One oval piston drives two parallel 16 mm rods through a 40 mm stroke in a bore of 56 × 27.5 mm with 11 mm end arcs. The rods stand on its top face at x = ±15.5 mm from its centre, each with a 15 mm foot, an M8 screw from below and a 9 × 1.5 mm O-ring under the foot; their bushes alone must decide where they stand. It also carries a two-way seal 2.6 mm high that needs a groove 3 mm deep from the bore wall, guide tape 1.55 mm thick for a 2.5 mm wide groove, and on top a 12 × 19 × 3 mm stop pad that must stand 1.2 mm proud. Air pushes with 760 N, landings reach about 2.6 kN, and 2,000 pistons are made yearly.

Milling from 6061-T6 flat bar suits this part: the oval outline, both grooves and the top seats can be cut in one set-up. It also keeps the moving mass low.

The body is 8.5 mm thick and 0.4 mm smaller than the bore all round. The tape stands 0.3 mm beyond it, so tape, not aluminium, meets the barrel. The seal groove is 3 mm wide and lies below the tape's groove.

Each foot drops into a seat 15.2 mm wide and 1.5 mm deep. Its 0.2 mm of play, with an 8.4 mm screw hole, lets the rod settle where its bushes want it. The O-ring recess under the foot is 1.15 mm deep and stops air leaking past the screw.

The pad's seat lies between the feet and is 1.8 mm deep. The underside's middle stays solid, as a landing face for the opposite stop.

The part in build123d (millimetres):

```python
"""Piston."""

import math
from build123d import *

ROD_PITCH = 31
ROD_XS = (-ROD_PITCH / 2, ROD_PITCH / 2)
LEAD_IN = 0.3
BORE_L, BORE_W, BORE_END_R = 56, 27.5, 11
END_X = BORE_L / 2 - BORE_END_R
SIDE_R = (END_X**2 + (BORE_W / 2) ** 2 - BORE_END_R**2) / (BORE_W - 2 * BORE_END_R)
SIDE_Y = SIDE_R - BORE_W / 2
SIDE_ANGLE = math.atan2(END_X, SIDE_Y)
GLAND_DEPTH = 1.15
PISTON_T, PISTON_PLAY = 8.5, 0.4
SEAL_GROOVE_Z, SEAL_GROOVE_W, SEAL_GROOVE_DEPTH = 1.2, 3, 3
BAND_Z = 5.1
BAND_W = 2.5
BAND_T = 1.55
BAND_PLAY = 0.1
FOOT_SEAT_D, FOOT_SEAT_DEPTH = 15.2, 1.5
FOOT_RING_SEAT_D = 12.2
FOOT_HOLE_D = 8.4
BUMPER_W, BUMPER_L, BUMPER_R, BUMPER_H, BUMPER_PLAY = 12, 19, 3, 3, 0.2
STOP_GAP, BUMPER_SET = 1, 0.2  # the piston's gap to cap or roof at rest, and the pad's squeeze there
BUMPER_SEAT = BUMPER_H - STOP_GAP - BUMPER_SET


def oval_joint(grow):
    """Where an end arc meets a side arc, in the first quadrant."""
    r = BORE_END_R + grow
    return END_X + r * math.sin(SIDE_ANGLE), r * math.cos(SIDE_ANGLE)


def oval(grow=0, z=0):
    """The bore's outline, grown all round."""
    (x, y), a, b = oval_joint(grow), BORE_L / 2 + grow, BORE_W / 2 + grow
    with BuildSketch(Plane.XY.offset(z)) as outline:
        with BuildLine():
            ThreePointArc((x, -y), (a, 0), (x, y))
            ThreePointArc((x, y), (0, b), (-x, y))
            ThreePointArc((-x, y), (-a, 0), (-x, -y))
            ThreePointArc((-x, -y), (0, -b), (x, -y))
        make_face()
    return outline.sketch


def edges_at(part, z):
    return part.edges().filter_by_position(Axis.Z, z - 1e-4, z + 1e-4)


def bumper_outline(play=0, z=0):
    with BuildSketch(Plane.XY.offset(z)) as outline:
        RectangleRounded(BUMPER_W + 2 * play, BUMPER_L + 2 * play, BUMPER_R + play)
    return outline.sketch


floor = PISTON_T - FOOT_SEAT_DEPTH
with BuildPart() as piston:
    extrude(oval(-PISTON_PLAY), PISTON_T)
    with BuildSketch(Plane.XY.offset(PISTON_T)):
        with Locations(*[(x, 0) for x in ROD_XS]):
            Circle(FOOT_SEAT_D / 2)
    extrude(amount=-FOOT_SEAT_DEPTH, mode=Mode.SUBTRACT)
    chamfer(edges_at(piston, 0) + edges_at(piston, PISTON_T), LEAD_IN)
    for z, width, depth in ((SEAL_GROOVE_Z, SEAL_GROOVE_W, SEAL_GROOVE_DEPTH), (BAND_Z, BAND_W, BAND_T + BAND_PLAY)):
        with BuildSketch(Plane.XY.offset(z)):
            add(oval())
            add(oval(-depth), mode=Mode.SUBTRACT)
        extrude(amount=width, mode=Mode.SUBTRACT)
    with Locations(*[(x, 0, floor) for x in ROD_XS]):
        CounterBoreHole(FOOT_HOLE_D / 2, FOOT_RING_SEAT_D / 2, GLAND_DEPTH)
    extrude(bumper_outline(BUMPER_PLAY, PISTON_T), -BUMPER_SEAT, mode=Mode.SUBTRACT)

result = piston.part
```
